Design the piece that straddles the front wheel of a toddler's pedal tricycle and joins its two crank bearings to the steering stem. From the wheel's centre, with height measured up the steering axis, the bearings sit 56 mm to each side as 28 mm barrels whose plugs, moulded to suit, rise inside the piece to 42 mm and are each held by an M5 screw running fore and aft at 29 mm; the tyre reaches 127 mm radius and 23 mm to each side, and a 25 x 1.3 mm steel stem is welded on top, below a mudguard collar that leaves room up to 175 mm. A child's full weight on one pedal pushes one bearing down and the other up with 310 N each, the tricycle may stand in the rain, and we build 60,000 a year.

A single bent tube gives both legs and the crown without a joint, and its open ends are ready sockets for the bearing plugs. I take S235 steel, which welds to the stem, in 25 x 1.2 mm. The worst section is beside the stem: 310 N × 43.5 mm = 13.5 N·m on 510 mm³ is 26 MPa.

The legs stand 56 mm from the middle, so one half-circle of 56 mm radius joins them. That is 2.2 tube diameters, an easy bend on a mandrel. It starts at 102 mm, which puts the crown's underside at 145.5 mm, 18.5 mm above the tyre, and its top at 170.5 mm, under the collar. The legs' inner faces clear the tyre by 20.5 mm. They end at 15 mm, just above the bearing barrels. A 5.5 mm hole crosses each leg at 29 mm for its screw. The bow is powder coated after welding.

The model, in CadQuery:

```python
"""Fork bow."""

import cadquery as cq

TUBE_WALL = 1.2
M5_HOLE = 5.5
FORK_D, LEG_Y, LEG_TIP, BOW_Z, LEG_SCREW_Z = 25, 56, 15, 102, 29
CROWN_Z = BOW_Z + LEG_Y
SIDES = (-1, 1)

fork_path = (
    cq.Workplane("YZ")
    .moveTo(-LEG_Y, LEG_TIP)
    .lineTo(-LEG_Y, BOW_Z)
    .threePointArc((0, CROWN_Z), (LEG_Y, BOW_Z))
    .lineTo(LEG_Y, LEG_TIP)
)

tube = (
    cq.Workplane("XY", origin=(0, -LEG_Y, LEG_TIP))
    .circle(FORK_D / 2)
    .circle(FORK_D / 2 - TUBE_WALL)
    .sweep(fork_path)
)

screw_holes = (
    cq.Workplane("YZ")
    .pushPoints([(s * LEG_Y, LEG_SCREW_Z) for s in SIDES])
    .circle(M5_HOLE / 2)
    .extrude(FORK_D, both=True)
)

result = tube.cut(screw_holes)
```
